The pad of a gym seat needs a skin that keeps sweat out of its foam and can be wiped with disinfectant every day. The pad is a plywood board, 300 x 340 x 18 mm, with 50 mm of foam glued on top. Its corners have a radius of 40 mm in plan, and the foam's upper edge is rounded by 20 mm. A steel plate of 210 x 150 mm is bolted flat against the middle of the board's underside. Users of up to 135 kg slide on and off, and no raw edge may show or scratch them. The yearly need is 400.

I choose upholstery vinyl on a knitted backing, 1 mm thick. The vinyl face sheds sweat, and the knit lets it stretch over the rounded edges without splitting.

It is cut flat in one piece, with no seam on top to leak or rub. It is pulled by hand over the pad itself, down the 68 mm sides and 20 mm under the board, where it is stapled. That lap leaves room for a row of staples 10 mm in from the edge, and hides the raw edge underneath. At the corners the spare material is folded into pleats under the board.

The opening left below is 260 x 300 mm, well outside the steel plate, so the plate clamps on bare plywood and not on soft vinyl.

The model, in OpenSCAD:

```openscad
// Seat cover.

$fn = 96;

VINYL = 1;
SEAT_L = 300;
SEAT_W = 340;
SEAT_CORNER = 40;
SEAT_EDGE = 20;
SEAT_LAP = 20;
BOARD_T = 18;
FOAM_T = 50;

eps = 0.01;

module flat(length, width, thickness, corner) {
    linear_extrude(height = thickness)
        offset(r = corner)
            square([length - 2 * corner, width - 2 * corner], center = true);
}

// Round post with a filleted top edge
module post(height, corner, edge) {
    steps = $fn / 4;
    rotate_extrude()
        polygon(concat(
            [[0, 0], [corner, 0]],
            [for (i = [0 : steps])
                let (a = 90 * i / steps)
                [corner - edge + edge * cos(a), height - edge + edge * sin(a)]],
            [[0, height]]
        ));
}

module cushion(skin, height) {
    x = SEAT_L / 2 - SEAT_CORNER;
    y = SEAT_W / 2 - SEAT_CORNER;
    hull()
        for (sx = [-1, 1], sy = [-1, 1])
            translate([sx * x, sy * y, 0])
                post(height, SEAT_CORNER + skin, SEAT_EDGE + skin);
}

module opening() {
    translate([0, 0, -eps])
        flat(SEAT_L - 2 * SEAT_LAP, SEAT_W - 2 * SEAT_LAP,
             VINYL + 2 * eps, SEAT_CORNER - SEAT_LAP);
}

module cover() {
    difference() {
        translate([0, 0, -VINYL])
            difference() {
                cushion(VINYL, BOARD_T + FOAM_T + 2 * VINYL);
                opening();
            }
        cushion(0, BOARD_T + FOAM_T);
    }
}

cover();
```
